- In a robot's shoulder, this part joins a gear's output to the next arm link.
- Gear side: flat face with 16 M3 threads, 6 mm deep, on a 50 mm circle. They lie at 8° and 24° either side of each quarter. In the centre is a bore of 12 mm, 2.5 mm deep.
- Link side: a tube, 80 mm outside and 72 mm inside, slips over the part on the same axis. Inside, it ends at a floor 10 mm from the gear's face. Once it is on, only its outside can be reached. Its wall may be drilled.
- Nothing may stand out from the tube's outside.
- Peak torque: 64 N·m, in both directions.
- Four are needed a year.

Once the tube is on, nobody can reach inside it, so the joint is made in two steps. First a disc is screwed to the gear, then the tube is screwed to the disc's rim from outside.

The disc is 72 mm in diameter and 10 mm thick, turned from aluminium 6061-T6 and then drilled. A 12 mm spigot centres it in the gear's bore. Sixteen M3 screws hold it by friction: 16 × 2,000 N × 0.15 × 0.025 m = 120 N·m, against the 64 needed. Their heads are sunk, so the tube's link can close over them.

Sixteen radial M3 threads lie at mid-height in the rim, for countersunk screws that end flush with the tube. They are grouped between the gear screws. With all sixteen fitted each takes 64 / (16 × 0.036) = 111 N; with eight, 222 N.

A 36 mm recess, 6 mm deep, takes out 16 g.

The model, in FreeCAD:

```python
"""Hub. Sits on a size 17 output hub; the next link is sleeved over it."""

import FreeCAD as App
import Part
from FreeCAD import Vector

EDGE = 0.5  # lead-in chamfer
SLIP = 0.05  # pilots and bonded seats, on the diameter
H7 = 0.02  # seats of outer rings, and the holes that dowels slip into, over the nominal diameter
M = 3  # all screws
PITCH = 0.5
CLEARANCE = 3.4
COUNTERBORE = 6.1

PILOT_H = 2.5
CENTRE_D = 12  # the pilot bore in the gear's output, PILOT_H deep
CASE_D = 72
OUT_PCD = 50
OUT_ANGLES = [90 * k + a for k in range(4) for a in (-24, -8, 8, 24)]
SINK = 3.2  # depth of the counterbores
HUB_T, TUBE_D = 10, 80
HUB_SCREW_L = 8
HUB_ANGLES = [90 * k + 45 + a for k in range(4) for a in (-15, -5, 5, 15)]
CENTRE = [(0, 0.2 - PILOT_H), (CENTRE_D - 1, 0.2 - PILOT_H), (CENTRE_D - H7, 0.2 + EDGE - PILOT_H)]  # a spigot's end in the pilot bore
HUB_PROFILE = [*CENTRE, (CENTRE_D - H7, 0), (CASE_D - 1, 0), (CASE_D - SLIP, EDGE), (CASE_D - SLIP, HUB_T - EDGE), (CASE_D - 1, HUB_T), (36, HUB_T), (36, 4), (0, 4)]

ORIGIN = Vector(0, 0, 0)
Z = Vector(0, 0, 1)


def spun(profile):
    """Revolves a half section, given as (diameter, z), about the z axis."""
    points = [Vector(d / 2, 0, z) for d, z in profile]
    return Part.Face(Part.makePolygon(points + points[:1])).revolve(ORIGIN, Z, 360)


def drill():
    """Clearance holes, with their counterbores."""
    seat = HUB_T - SINK
    tool = spun([
        (0, -0.2), (CLEARANCE, -0.2), (CLEARANCE, seat),
        (COUNTERBORE, seat), (COUNTERBORE, HUB_T + 0.5), (0, HUB_T + 0.5),
    ]).translated(Vector(OUT_PCD / 2, 0, 0))
    return [tool.rotated(ORIGIN, Z, a) for a in OUT_ANGLES]


def tap():
    """Tapped holes: blind, with the tap drill's point."""
    grip = TUBE_D / 2 - CASE_D / 2
    tapped = HUB_SCREW_L + 1.6 * PITCH
    core, floor = M - PITCH, tapped + 1.6 * PITCH
    tool = spun([
        (0, -floor - 0.3 * core), (core, -floor), (core, -tapped),
        (M, -tapped), (M, 0.3 - grip), (0, 0.3 - grip),
    ])
    tool = tool.rotated(ORIGIN, Vector(0, 1, 0), 90).translated(Vector(TUBE_D / 2, 0, 5))
    return [tool.rotated(ORIGIN, Z, a) for a in HUB_ANGLES]


result = spun(HUB_PROFILE).cut(drill() + tap())
Part.show(result)
```
